- Holds the fixed axle of an overhung wire pulley in a welded truss.
- All distances run rearward from the wire's plane.
- Truss: two 6 mm plates with outer faces at 54 and 171 mm; their holes are cut to suit this part.
- Axle sleeve: its 50 mm shoulder seats at 40 mm, with a pilot 39.96 mm in diameter and 12 mm long behind it.
- One M16 × 100 screw clamps the sleeve; its tip reaches 75.9 mm.
- Load: 4.8 kN across the axle, in the wire's plane, steady in direction while the arm stands.
- Wet grit all round; the joint is opened only to change bearings.
- 12 a year are needed.

I turn the boss from S355 bar, which welds readily to the truss. It is 80 mm in diameter and 138 mm long, so it passes through both plates and stands 14 mm proud in front and 7 mm behind. Both ends can then be welded from outside.

A 40 mm bore centres the sleeve's pilot. It is 13 mm deep, 1 mm more than the pilot, so the shoulder seats and not the pilot's end. Behind it the M16 thread runs to 44 mm from the face. The screw reaches 35.9 mm, which engages about 23 mm of thread, or 1.4 diameters.

At the bottom of the bore the pull bends the boss with 4.8 kN × 53 mm = 254 Nm, only 5 MPa. The diameter serves the 20 mm wall round the bore, which keeps the fit away from the welds.

The model, in OpenSCAD:

```openscad
// Truss boss. Its front face is z = 0, 40 mm behind the wire's plane; z points forward, so the boss runs back to z = -138.

$fn = 96;
eps = 0.01;

PITCH = 2; // M16
LEAD_IN = 1;
BEARING_BORE = 40;
SLEEVE_PILOT_L = 12;
BOSS_D = 80;
BOSS_TAP = 44;
BOSS_DRILL = 52;
TRUSS_BOSS_L = 138;

// A round from z = -length to z = 0, with a chamfered front rim.
module chamfered_round(d, length, chamfer) {
    rotate_extrude()
        polygon([
            [0, -length],
            [d / 2, -length],
            [d / 2, -chamfer],
            [d / 2 - chamfer, 0],
            [0, 0]
        ]);
}

// A bore that goes down from z = 0, with a chamfered mouth.
module chamfered_bore(d, depth, chamfer) {
    translate([0, 0, -depth])
        cylinder(d = d, h = depth + eps);
    translate([0, 0, -chamfer])
        cylinder(r1 = d / 2, r2 = d / 2 + chamfer + eps, h = chamfer + eps);
}

// A blind tapped hole that goes down from z = 0, with its drill point.
module tapped_hole(size, pitch, tap, drill) {
    core = (size - pitch) / 2;
    rotate_extrude()
        polygon([
            [0, 0],
            [size / 2, 0],
            [size / 2, -tap],
            [core, -tap],
            [core, -drill],
            [0, -drill - core * tan(20)]
        ]);
}

difference() {
    chamfered_round(BOSS_D, TRUSS_BOSS_L, LEAD_IN);
    chamfered_bore(BEARING_BORE, SLEEVE_PILOT_L + 1, LEAD_IN);
    tapped_hole(16, PITCH, BOSS_TAP, BOSS_DRILL);
}
```
